- Bearing for a camera pod that pans between the two cheeks of a fork, one at each side.
- Datum: the pod's middle, measured outward along the pan axis.
- Pod wall: 15 to 17.5 mm, with an 11 mm bore and, outside, a 12.5 mm counterbore 0.6 mm deep.
- Fixed trunnion: 8.97 mm across, from 9.4 mm out to a shoulder at 17.8 mm. It carries an O-ring in a groove from 15.55 to 17.05 mm, which must seal in this piece.
- On one side a drive hub has to be centred close to the pod's wall. Its cup is 11.1 mm wide and its floor lies at 12 mm.
- Motion: slow, 138 degrees each way. Load: 40 N from the pan gear, about 100 N when the pod is driven against its end stop, plus end thrust.
- Water reaches the outer end; no oiling.
- 300 a year.

The pod's wall is only 2.5 mm thick, too short to bear on, so the bush runs on inward to 12.2 mm. That gives the trunnion 3.3 mm of plain bearing inside the O-ring's groove, where it stays dry: at the end stop 100 / (9 × 3.3) = 3.4 MPa.

The part inside the wall does a second job. Its 10.97 mm outside fits the drive hub's cup and centres it.

At the outer end a thin flange sits in the counterbore and stands out to 17.7 mm, 0.1 mm short of the trunnion's shoulder. It takes the end thrust, so the pod itself never rubs on the cheek.

Phosphor bronze stands slow turning without oil and doesn't rust where water reaches it. Outside and 9 mm bore are turned in one chucking to keep the 1 mm wall even. A 0.6 mm lead-in at the outer end lets the O-ring slide in uncut. Retaining compound holds and seals the bush in the pod.

CAD program (build123d, mm):

```python
"""Pod bush. z is the distance from the pod's middle."""

from build123d import *

FORK_GAP = 35.6
TRUNNION_D = 9
POD_BUSH_D, POD_BUSH_FLANGE, POD_BUSH_SINK, POD_BUSH_X = 11, 12.5, 0.6, 12.2
POD_W = 35


def outline(*points):
    """A closed sketch through points; a third number rounds that corner."""
    with BuildSketch() as sketch:
        with BuildLine():
            Polyline(*[p[:2] for p in points], close=True)
        make_face()
        for x, y, radius in (p for p in points if len(p) == 3):
            fillet(sketch.vertices().sort_by_distance((x, y, 0))[0], radius)
    return sketch.sketch


def turned(*points, mode=Mode.ADD):
    """Revolves a profile of (diameter, z) about z."""
    revolve(Plane.XZ * outline(*[(d / 2, *rest) for d, *rest in points]), Axis.Z, mode=mode)


seat, face, d = POD_W / 2 - POD_BUSH_SINK, FORK_GAP / 2 - 0.1, POD_BUSH_D - 0.03
with BuildPart() as bush:
    turned((TRUNNION_D, POD_BUSH_X), (d - 1, POD_BUSH_X), (d, POD_BUSH_X + 0.5), (d, seat), (POD_BUSH_FLANGE - 0.1, seat), (POD_BUSH_FLANGE - 0.1, face), (TRUNNION_D + 0.6, face), (TRUNNION_D, face - 0.6))

result = bush.part
```
